A pool cleaner needs ballast low in its base, in four equal closed pockets. Please design the weight, two to a pocket, one on the other.

Measured from the cleaner's upright axis, a pocket has a flat inner wall at 37.9 mm and a round outer wall of radius 71.4 mm. Its two side walls run at 45° to the pocket's middle line, and would meet on that line 22.6 mm from the axis. The corners have a radius of 2.8 mm, and the pocket is 10.5 mm deep.

Each pocket must hold at least 120 g. The weights are bedded in adhesive under a cemented lid, but damp may get in over the years, and rust would stain a pool liner. They carry no load but their own weight. We use 240,000 a year.

A pocket holds about 18.5 cm³, so 120 g needs at least 6.5 g/cm³. That rules out concrete and mineral-filled plastic. Mild steel, at 7.85 g/cm³, is a cheap metal that does it.

At 240,000 a year the weight is a flat blank, cut from 5 mm strip in one stroke. Two make 10 mm, which leaves 0.5 mm of the pocket's depth for adhesive.

The outline follows the pocket with 0.3 mm free all round, so it drops in by hand. It is about 33 by 72 mm, with an area of 1,706 mm²: 1,706 × 5 × 0.00785 = 67 g, or 134 g to a pocket.

Its 2.5 mm corners keep clear of the pocket's. The outline is symmetrical, so either face may go up. The blanks are tumbled to take off the burr and zinc plated, as a second guard should the seal leak.

The model, in OpenSCAD:

```openscad
// Ballast. A steel weight, two to each pad. They sink the cleaner, and hold it flat on its sole against the float.

$fn = 96;

SOLE_WALL = 1.5;
PADS = 4;
CHANNEL_W = 26;
TRAY_R = 73;
TRAY_WALL = 1.5;
WELL_HALF = 36.4;
BALLAST_T = 5;
BALLAST_CORNER = 2.5;
BALLAST_PLAY = 0.3;

// The plan of one weight in the pad on +X.
module ballast_outline() {
    wall = TRAY_WALL + BALLAST_PLAY;
    inner = WELL_HALF + wall;
    aside = (CHANNEL_W / 2 + SOLE_WALL + wall) / sin(180 / PADS);
    offset(r = BALLAST_CORNER) offset(delta = -BALLAST_CORNER)
        intersection() {
            polygon([
                [inner, aside - inner],
                [TRAY_R, aside - TRAY_R],
                [TRAY_R, TRAY_R - aside],
                [inner, inner - aside]
            ]);
            circle(TRAY_R - wall - 0.1, $fn = 360);
        }
}

linear_extrude(BALLAST_T) ballast_outline();
```
